- Closes the shoulder end of a robot arm's box section, between two side plates whose inner faces are 78 mm apart.
- Heights count from the shoulder axis. The front cover's gasket lies at y = 86, the shoulder cover's at y = -48.5.
- Both gaskets need a flat land 8 mm wide, measured from the arm's end face.
- Cover screws: M3, reaching 5.3 mm in, three at each edge, 5 mm from the end face, at the middle and 21 mm to each side.
- Side plates: M3 screws reach 6 mm in at y = 65, 12 and -34, 4 mm from the end face. Both joints are laid in liquid gasket.
- Load: 1 m of water outside, about 105 N over the wall, and knocks.
- Wet, outdoors.
- One per robot, 25 robots a year.

Water pressure hardly loads this wall: over a 78 mm span, 0.01 MPa bends 8 mm of aluminium with less than 1 MPa. The gasket's land and the threads set the thickness.

An 8 mm plate gives the full land. The cover screws lie 1 mm off its middle, which still leaves 1.5 mm of metal beside each thread on the thin side.

It is milled from 6061-T6 plate to 78 × 134.5 mm, so that its edges come flush with the side plates and the gaskets cross the joints without a step. All threads are blind, so none opens a path for water. They are tapped in a jig, which keeps the four edges in register. Black anodising protects it outdoors.

CAD program (CadQuery, mm):

```python
"""Foot wall. y counts from the shoulder axis; the arm's end face is z = -4, and +Z points into the arm."""

import cadquery as cq

COVER_GASKET_T = 1.5
SQUEEZE = 0.2
COVER_GAP = COVER_GASKET_T * (1 - SQUEEZE)
HALF = 39
PLATE_T = 6
COVER_T = 1.5
WALL_T = 8
UPPER_ENDS = (-59, 606)
UPPER_FRONT = 86
UPPER_BULGE = -48.5
UPPER_PITCH = 28.5
FRONT_ROW = [-54 + UPPER_PITCH * k for k in range(24)]
FOOT_WALL_SCREWS = (65, 12, -34)
PITCH = {2: 0.4, 2.5: 0.45, 3: 0.5, 4: 0.7, 5: 0.8, 6: 1, 8: 1.25, 10: 1.5, 12: 1.75}


def tap(plane, spots, m, grip):
    """Blind threads for screws that go in by grip, with room for the tap and the drill's point."""
    thread, core = grip + 1.6 * PITCH[m], m - PITCH[m]
    drill = thread + 1.6 * PITCH[m]
    tool = (
        cq.Workplane("XZ")
        .polyline([(0, 0), (m / 2, 0), (m / 2, -thread), (core / 2, -thread), (core / 2, -drill), (0, -drill - 0.3 * core)])
        .close()
        .revolve(360, (0, 0), (0, 1))
        .val()
    )
    return cq.Workplane(plane).pushPoints(spots).eachpoint(lambda loc: tool.moved(loc), True)


COVER_SCREW = 8
COVER_GRIP = COVER_SCREW - COVER_T - COVER_GAP


def cross_screws(half, count):
    """The cover screws across the end of a link, between the two rows."""
    return [(2 * half + PLATE_T) * ((k + 1) / (count + 1) - 0.5) for k in range(count)]


def end_wall(low, high, heights, edges):
    """Stands between the upper arm's plates, about z = 0; edges lists those that take cover screws as (y, way, z)."""
    wall = cq.Workplane("XY").center(0, (low + high) / 2).box(2 * HALF, high - low, WALL_T)
    # Threads in both edges, for the screws through the side plates.
    for s in (1, -1):
        side = cq.Plane(origin=(s * HALF, 0, 0), xDir=(0, 1, 0), normal=(s, 0, 0))
        wall = wall.cut(tap(side, [(y, 0) for y in heights], 3, 6))
    for y, way, z in edges:
        end = cq.Plane(origin=(0, y, z), xDir=(1, 0, 0), normal=(0, way, 0))
        wall = wall.cut(tap(end, [(x, 0) for x in cross_screws(HALF, 3)], 3, COVER_GRIP))
    return wall


z = FRONT_ROW[0] - UPPER_ENDS[0] - WALL_T / 2

result = end_wall(UPPER_BULGE, UPPER_FRONT, FOOT_WALL_SCREWS, [(UPPER_FRONT, 1, z), (UPPER_BULGE, -1, z)])
```
